Cables to the warning light and stop button at each end of a rail cart, and to the antenna at one end, have to cross three steel beams under the deck. Design what guides them.

Taking the first beam's inner face as zero, the beams' webs lie at 0 to 16, 715 to 731 and 1,075 to 1,091 mm. Each has a 34 mm hole, all in one line. Beyond the last web there are 344 mm of free space, in which the cables turn off to their units.

At most two cables pass: one of 8 mm with four cores, and a coaxial one of 7 mm. Go and return always lie in the same cable. They must not hang between the beams or rub on a cut steel edge, and they may have to be replaced from one end. The frame is mild steel, and it shakes over rail joints. Yearly need: 240.

Between the first two webs the cables would hang free for about 700 mm, so one tube runs through all three holes and carries them the whole way. Since every cable holds its own return, steel round it does no harm, and a steel tube can be welded to the webs.

Standard S235 tube of 33.7 x 2.6 mm has only 0.3 mm to spare in the 34 mm holes, and its outside may be 0.5 mm over size. At 34.2 mm it does not go in, so the beams' designer is asked to cut the holes in all three webs at 36 mm instead. That leaves the largest tube 1.8 mm, also for webs that stand a little out of line, and the welds close the gap. The tube's 28.5 mm bore leaves room for both cables beside each other, for pulling in a new one, and for a plastic bush in each mouth to cover the cut edge.

The length is 1,160 mm. It starts 10 mm before the first web and ends 59 mm past the last, so there is tube to weld round at both ends and the mouths are easy to reach. Sawing to length is the only shaping it needs.

The model, in CadQuery:

```python
"""Long conduit. z runs along the tube from its inner end, which lies 10 mm before the first beam's inner face."""

import cadquery as cq

CONDUIT_D = 33.7
CONDUIT_WALL = 2.6
LONG_CONDUIT = 1160

result = (
    cq.Workplane("XY")
    .circle(CONDUIT_D / 2)
    .circle(CONDUIT_D / 2 - CONDUIT_WALL)
    .extrude(LONG_CONDUIT)
)
```
